- Needed: 20 a year, one in each idler hub of a tracked robot.
- It keeps two bearings apart inside the hub, so that the axle's nut clamps their inner rings without loading the balls.
- Bearings: 6 x 15 x 5 mm; inner ring 8.9 mm outside, outer ring from 9.0 mm.
- Hub: 12 mm bore between two shoulders for the outer rings, which are 9.8 mm apart.
- The axle, 5.98 mm with a 0.7 mm chamfer, is pushed through after both bearings are in. The spacer can't be reached by then.
- Clamp force: 2.5 kN.

The spacer is 10 mm long against 9.8 mm between the hub's shoulders. The inner rings therefore meet it first, and 0.1 mm stays free at each outer ring. The clamp force runs straight through the inner rings.

Each end is a nose 8.5 mm across and 1 mm long, which touches only the inner ring. If the whole spacer were 8.5 mm, it would drop 1.75 mm in the 12 mm bore and block the axle. So the middle is 11.5 mm across. It can drop only 0.25 mm, and the axle's chamfer lifts it back.

It is turned and drilled from 6061 bar, with a 6.1 mm bore chamfered 0.3 mm at both ends. The end faces keep 16 mm², so 2,500 N gives about 153 MPa, under the alloy's yield of about 275 MPa. The second nose is faced last, to set the length.

The model, in OpenSCAD:

```openscad
// Bearing spacer.

$fn = 96;

LEAD_IN = 0.3;
HUB_L = 20;
IDLER_BEARING = [6, 15, 5];  // 696
COLLAR_D = 8.5;
SLEEVE_BORE = 6.1;
BEARING_SPACER_D = 11.5;  // the hub's bore centres it until the axle is in
BEARING_SPACER_NOSE = 1;
EDGE = 0.2;

BEARING_Z = HUB_L / 2 - IDLER_BEARING[2];
SHOULDER_Z = BEARING_Z - BEARING_SPACER_NOSE;

module bearing_spacer() {
    rotate_extrude()
        polygon([
            // outside
            [COLLAR_D / 2 - EDGE, -BEARING_Z],
            [COLLAR_D / 2, -BEARING_Z + EDGE],
            [COLLAR_D / 2, -SHOULDER_Z],
            [BEARING_SPACER_D / 2, -SHOULDER_Z],
            [BEARING_SPACER_D / 2, SHOULDER_Z],
            [COLLAR_D / 2, SHOULDER_Z],
            [COLLAR_D / 2, BEARING_Z - EDGE],
            [COLLAR_D / 2 - EDGE, BEARING_Z],
            // bore
            [SLEEVE_BORE / 2 + LEAD_IN, BEARING_Z],
            [SLEEVE_BORE / 2, BEARING_Z - LEAD_IN],
            [SLEEVE_BORE / 2, -BEARING_Z + LEAD_IN],
            [SLEEVE_BORE / 2 + LEAD_IN, -BEARING_Z]
        ]);
}

bearing_spacer();
```
